Behind the shin of an artificial knee hangs a damper that needs covering without being boxed in. It pivots 128 mm below the knee axis and leans back by up to 11 degrees as the knee bends, but by only 1 degree once it is folded to 120; its rear face lies 31 mm behind its own centre line and reaches 87 mm above the pivot. The frame's rear edges lie 10 mm behind the axis, with a heel ledge 168 mm down and a lobe of 12.5 mm radius round each pivot. M2.5 threads enter those edges 24.5 mm either side of centre at 88 mm down, and 22.6 mm at 143. The shape should continue the frame's: 60 mm wide and 43 deep behind the axis at 75 mm down, 46 and 32 at 160. It also holds a charging socket, body 10 × 4 mm and flange 14 mm, 124 mm down with the flange seated 39.5 mm behind the axis. Rain gets in here and must get out. Yearly need: 200.

Since water may enter, this is a guard and not a seal. I leave the top open and cut it in an arc that falls toward the back, so the damper's upper end leans out over the edge. That edge is a finger trap: the damper's back stands 9 mm clear of it with the knee folded to 120 degrees, and comes within 2 mm as the knee straightens. The damper needs that room, so a pinch symbol 10 mm high is painted just below the edge, in a colour that stands out from the cover's, and the wearer's instructions must say to keep fingers out whenever the knee moves. At the heel a half-round notch, cut with a 6 mm circle, drains it.

PA12 sintered from powder gives the free-form shell without a mould, at 2 mm wall, painted. The 2 mm is measured level; where the heel slopes in, the shell is 1.6 mm thick, which still sinters soundly. The outside continues the frame's skin. The front edge is cut away round both pivot lobes with 0.3 mm of gap, and the lower edge clears the heel ledge by the same.

Four posts, 8.4 mm across, run inside the shell to the frame's edges. Each has a 2.9 mm hole in a 2 mm floor, and the screw heads sit deep in 5.4 mm wells. Closed all round, the two lower wells would leave only about 0.2 mm of flank beside the screw head, too thin to sinter. So these two are open sideways through the flank, 5.4 mm wide from the floor up; the 2 mm floor still holds the head. The charging socket gets a thicker boss with a 10.3 mm hole and a 14.6 mm recess, where its flange is bonded.

The model, in CadQuery:

```python
"""Calf cover."""

import math
import cadquery as cq

SCREW_HOLE = 2.9
SCREW_RECESS = 5.4
SCREW_FLOOR = 2
COVER_WALL, COVER_GAP = 2, 0.3
KNEE_ROWS = [(-180, 17, 18, -18, 18, -5), (-160, 22, 23, -26, 32, -8), (-135, 26, 27, -34, 40, -15), (-105, 26, 29, -40, 42, -25), (-75, 25, 30, -42, 43, -32),
             (-45, 25, 30, -42, 43, -32), (-15, 25, 30, -42, 43, -32), (8, 25, 30, -41, 43, -32), (24, 24, 30, -37, 43, -30)]
FRAME_BACK = 10
HEEL_Z = -168
CALF_TOP = [(FRAME_BACK, -62), (26, -74), (50, -120)]
CALF_SCREWS = [(side * x, z) for x, z in ((24.5, -88), (22.6, -143)) for side in (1, -1)]
PORT_Z, PORT_SEAT, PORT_D, PORT_FLANGE_D, PORT_L, WEEP_D = -124, 39.5, 10, 14, 4, 6  # charging port and drain
TRUNNION_Z = -128
LOBE_R = 12.5
LOBE_BLEND = 9
THROUGH = 120


def hole(points, y, d, depth):
    """Flat-bottomed holes at (x, z) points, from y along +Y (along -Y if the depth is negative)."""
    return cq.Workplane("XZ", origin=(0, y, 0)).pushPoints(points).circle(d / 2).extrude(-depth)


def even(rows, count):
    """Rows at even steps, on curves that pass through the given ones and never overshoot them."""
    steps = [math.hypot(b[0] - a[0], max(abs(v - u) for u, v in zip(a[1:5], b[1:5]))) for a, b in zip(rows, rows[1:])]
    rates = [[(v - u) / h for u, v in zip(a, b)] for a, b, h in zip(rows, rows[1:], steps)]
    slopes = [rates[0], *([2 * p * q / (p + q) if p * q > 0 else 0 for p, q in zip(a, b)] for a, b in zip(rates, rates[1:])), rates[-1]]
    out = []
    for i in range(count):
        s, k = i * sum(steps) / (count - 1), 0
        while k < len(steps) - 1 and s > steps[k]:
            s, k = s - steps[k], k + 1
        t, h = s / steps[k], steps[k]
        out.append([(1 + 2 * t) * (1 - t) ** 2 * a + t * (1 - t) ** 2 * h * p + t * t * (3 - 2 * t) * b + t * t * (t - 1) * h * q
                    for a, b, p, q in zip(rows[k], rows[k + 1], slopes[k], slopes[k + 1])])
    return out


def knee_section(z, crease_x, half, front, back, crease_y):
    """A keeled shin, a crease at each side of it, nearly flat flanks and a full calf."""
    curves = [[(-crease_x, crease_y), (0, 2 * front - crease_y), (crease_x, crease_y)]]
    for side in (1, -1):
        curves.append([(side * crease_x, crease_y), (side * half, crease_y / 2), (side * half, 0)])
        curves.append([(side * half, 0), (side * half, 0.75 * back), (side * 0.75 * half, back), (0, back)])
    return cq.Wire.assembleEdges([cq.Edge.makeBezier([cq.Vector(x, y, z) for x, y in curve]) for curve in curves])


def knee_skin(wall=0):
    rows = [(z, crease_x - wall, half - wall, front + wall, back - wall, crease_y) for z, crease_x, half, front, back, crease_y in KNEE_ROWS]
    return cq.Workplane(obj=cq.Solid.makeLoft([knee_section(*row) for row in even(rows, 12)]))


def lobe(play=0):
    """The back of a side wall swells round the trunnion pin"""
    r, blend = LOBE_R + play, LOBE_BLEND - play
    blend_x = FRAME_BACK + blend
    blend_z = math.sqrt((r + blend) ** 2 - blend_x ** 2)
    touch_x, touch_z = blend_x * r / (r + blend), blend_z * r / (r + blend)
    return (
        cq.Workplane("YZ", origin=(0, 0, TRUNNION_Z))
        .moveTo(-FRAME_BACK, 1.5 * LOBE_R)
        .lineTo(FRAME_BACK, 1.5 * LOBE_R)
        .lineTo(FRAME_BACK, blend_z)
        .tangentArcPoint((touch_x, touch_z), relative=False)
        .threePointArc((r, 0), (touch_x, -touch_z))
        .tangentArcPoint((FRAME_BACK, -blend_z), relative=False)
        .lineTo(FRAME_BACK, -1.5 * LOBE_R)
        .lineTo(-FRAME_BACK, -1.5 * LOBE_R)
        .close()
        .extrude(THROUGH, both=True)
    )


room = (
    knee_skin(COVER_WALL)
    .cut(hole(CALF_SCREWS, 0, SCREW_RECESS + 3, THROUGH))
    .cut(hole([(0, PORT_Z)], PORT_SEAT - PORT_L + 1, PORT_FLANGE_D + 3, THROUGH))
)

# The damper closes on the top edge at the back: a pinch symbol 10 mm high is painted just below it
cover = (
    cq.Workplane("YZ")
    .moveTo(*CALF_TOP[0])
    .threePointArc(CALF_TOP[1], CALF_TOP[2])
    .lineTo(CALF_TOP[-1][0], HEEL_Z + COVER_GAP)
    .lineTo(FRAME_BACK, HEEL_Z + COVER_GAP)
    .close()
    .extrude(THROUGH, both=True)
    .intersect(knee_skin())
    .cut(room)
    .cut(lobe(COVER_GAP))
    .cut(hole(CALF_SCREWS, FRAME_BACK, SCREW_HOLE, SCREW_FLOOR))
    .cut(hole(CALF_SCREWS, FRAME_BACK + SCREW_FLOOR, SCREW_RECESS, THROUGH))
)
for x, z in CALF_SCREWS[2:]:  # the flank beside the two lower wells would be too thin to sinter, so they are open to the side
    cover = cover.cut(
        cq.Workplane(origin=(x + math.copysign(THROUGH / 2, x), FRAME_BACK + SCREW_FLOOR, z))
        .box(THROUGH, THROUGH, SCREW_RECESS, centered=(True, False, True))
    )
cover = (
    cover.cut(hole([(0, PORT_Z)], PORT_SEAT, PORT_D + 0.3, -PORT_L))
    .cut(hole([(0, PORT_Z)], PORT_SEAT, PORT_FLANGE_D + 0.6, PORT_L))
    .cut(hole([(0, HEEL_Z)], 0, WEEP_D, THROUGH))
)

result = cover
```
